The shaft turns an underwater gripper half a turn, driven in an oil-filled gearbox by a module 1 rack whose pitch line runs 8 mm from the axis and which pushes with up to 1.54 kN. Heights from the gearbox's rear face: a 12 mm bush from 9 to 21 mm; the 14 mm thick rack centred at 28.5 mm; a 19 x 28 mm thrust washer whose front is at 46 mm and which takes the grip's 2.9 kN rearward; a sleeve from 49.1 mm with a 20 mm bush to 74 mm and an O-ring at 80 mm; and the gripper's 20 mm bore from 89 to 117 mm, fixed by two radial M5 screws at 96 mm, which lie parallel to the rack when it stands in mid-travel with a tooth gap facing the shaft. The shaft enters from the front through a 29 mm opening. A 6 mm pull rod slides through the middle and must be sealed, with the front end in seawater; 12 a year.

Teeth, bearings and a sea-wetted end in one shaft call for a steel that is both strong and stainless. Sixteen teeth give the 8 mm pitch radius. The round rack meets them over 13 mm, so at 1.54 kN their roots carry about 1,540 / (13 x 1 x 0.295) = 400 MPa, beyond 316 but easy for 17-4PH aged to H1025.

The shaft is turned and drilled from both ends. The teeth are shaped directly into it, with a 13.2 mm neck in front of them where the cutter runs out before the collar. The journals are ground after ageing.

A 28 mm collar sits between thrust washer and sleeve with about 0.2 mm of play. It passes the 29 mm opening and takes the grip's 2.9 kN.

The bore is 6.5 mm at the rear and 6.2 mm near the seal. At the front it opens to 10 mm for the rod's O-ring and to 12 mm for a ring that keeps it in. Two M5 threads hold the gripper. The sleeve goes on over the front end, and in a plain 19.95 mm surface the threads' sharp mouths could cut its O-ring, which is about 19.2 mm inside. So the shaft is turned down to 18.8 mm from 93 to 99 mm and at its front edge, with 20 degree cones up to the full diameter. The O-ring passes the mouths with about 0.2 mm to spare all round, the threads keep 3.4 mm of wall, and the gripper sits on the full diameter on both sides of them.

The part in CadQuery (millimetres):

```python
"""Wrist shaft."""

import math
import cadquery as cq

BACKLASH = 0.1
PIN_D = 12
FOREARM_L = 90
WRIST_MODULE = 1
WRIST_TEETH = 16
PINION_W = 14
RACK_X = 28.5
JAW_ROD_D = 6
WRIST_SHAFT_D = 20
COLLAR_X = 46
THRUST_WASHER = (19, 28, 1.5)  # behind the wrist shaft's collar, so that the wrist turns while the jaw grips
REAR_BUSH_X = 9
SEAL_KEEPER, ROD_SEAL_ROOM = (12, 3), (10, 3.2)  # diameter and length: the ring that keeps the rod's O-ring in, and the O-ring's room
JAW_X = 179
JAW_BODY = (28, 46, 40.4)
EDGE = 0.3  # size of the chamfers


def polar(radius, angle):
    return radius * math.cos(math.radians(angle)), radius * math.sin(math.radians(angle))


def turned(points):
    """A round piece along z, from the radius and z of its corners."""
    return cq.Workplane("XZ").polyline(points).close().revolve(360, (0, 0, 0), (0, 1, 0))


def gear(teeth, module, z, width):
    """Involute teeth of 20 degrees, the first on +x."""
    pitch_r, pressure = teeth * module / 2, math.radians(20)
    base, root, tip = pitch_r * math.cos(pressure), pitch_r - 1.25 * module, pitch_r + module
    involute = lambda r: math.tan(math.acos(base / r)) - math.acos(base / r)
    half = lambda r: math.degrees((math.pi * module / 2 - BACKLASH) / (2 * pitch_r) + involute(pitch_r) - involute(r))
    radii, step = [base + (tip - base) * f for f in (0, 0.2, 0.55, 1)], 360 / teeth
    outline = cq.Workplane("XY", origin=(0, 0, z)).moveTo(*polar(root, -half(base)))
    for a in (k * step for k in range(teeth)):
        outline = (
            outline.lineTo(*polar(base, a - half(base)))
            .spline([polar(r, a - half(r)) for r in radii[1:]], includeCurrent=True)
            .threePointArc(polar(tip, a), polar(tip, a + half(tip)))
            .spline([polar(r, a + half(r)) for r in radii[-2::-1]], includeCurrent=True)
            .lineTo(*polar(root, a + half(base)))
            .threePointArc(polar(root, a + step / 2), polar(root, a + step - half(base)))
        )
    return outline.close().extrude(width)


PINION_FROM = RACK_X - PINION_W / 2
JAW_SCREW_X = JAW_X + JAW_BODY[0] / 4 - FOREARM_L
WRIST_SHAFT_FROM, WRIST_SHAFT_END, SHAFT_KEEPER_X = REAR_BUSH_X + 0.5, JAW_X + JAW_BODY[0] - FOREARM_L, JAW_SCREW_X - 7
SHAFT_SEAL_FLOOR = SHAFT_KEEPER_X - ROD_SEAL_ROOM[1]
SHAFT_LAND, SHAFT_RELIEF = WRIST_SHAFT_D - 0.05, 18.8  # the sleeve's O-ring, 19.2 inside, clears the mouths of the gripper's threads
RELIEF_FROM, RELIEF_TO = JAW_SCREW_X - 3, JAW_SCREW_X + 3
RELIEF_CONE = (SHAFT_LAND - SHAFT_RELIEF) / 2 / math.tan(math.radians(20))  # length of the cones that lead the O-ring up to the full diameter

pin_r, neck_r, collar_r = (PIN_D - 0.04) / 2, 13.2 / 2, THRUST_WASHER[1] / 2
land_r, relief_r = SHAFT_LAND / 2, SHAFT_RELIEF / 2
shaft = turned([
    (0, WRIST_SHAFT_FROM),
    (pin_r - EDGE, WRIST_SHAFT_FROM),
    (pin_r, WRIST_SHAFT_FROM + EDGE),
    (pin_r, RACK_X),  # this step lies inside the pinion
    (neck_r, RACK_X),
    (neck_r, COLLAR_X + 0.1),
    (collar_r - EDGE, COLLAR_X + 0.1),
    (collar_r, COLLAR_X + 0.1 + EDGE),
    (collar_r, COLLAR_X + 3 - EDGE),
    (collar_r - EDGE, COLLAR_X + 3),
    (land_r, COLLAR_X + 3),
    (land_r, RELIEF_FROM - RELIEF_CONE),
    (relief_r, RELIEF_FROM),
    (relief_r, RELIEF_TO),
    (land_r, RELIEF_TO + RELIEF_CONE),
    (land_r, WRIST_SHAFT_END - RELIEF_CONE),
    (relief_r, WRIST_SHAFT_END),
    (0, WRIST_SHAFT_END),
])
shaft = shaft.union(gear(WRIST_TEETH, WRIST_MODULE, PINION_FROM, PINION_W))

# Rear bore, with the drill's point
rear_d, rear_end = JAW_ROD_D + 0.5, WRIST_SHAFT_FROM + 54
rear_bore = turned([
    (0, WRIST_SHAFT_FROM),
    (rear_d / 2, WRIST_SHAFT_FROM),
    (rear_d / 2, rear_end),
    (0, rear_end + 0.3 * rear_d),
])

# Front bore: the rod's hole, the O-ring's room and the keeper's seat
rod_d, rod_end = JAW_ROD_D + 0.2, SHAFT_SEAL_FLOOR - 23
seal_r, keeper_r = ROD_SEAL_ROOM[0] / 2, SEAL_KEEPER[0] / 2
front_bore = turned([
    (0, rod_end - 0.3 * rod_d),
    (rod_d / 2, rod_end),
    (rod_d / 2, SHAFT_SEAL_FLOOR),
    (seal_r + EDGE, SHAFT_SEAL_FLOOR),
    (seal_r, SHAFT_SEAL_FLOOR + EDGE),
    (seal_r, SHAFT_KEEPER_X - EDGE),
    (seal_r + EDGE, SHAFT_KEEPER_X),
    (keeper_r, SHAFT_KEEPER_X),
    (keeper_r, WRIST_SHAFT_END - EDGE),
    (keeper_r + EDGE, WRIST_SHAFT_END),
    (0, WRIST_SHAFT_END),
])

# M5 threads for the gripper, through both walls
jaw_screws = cq.Workplane("XZ", origin=(0, 0, JAW_SCREW_X)).circle(5 / 2).extrude(WRIST_SHAFT_D / 2, both=True)

result = shaft.cut(rear_bore).cut(front_bore).cut(jaw_screws)
```
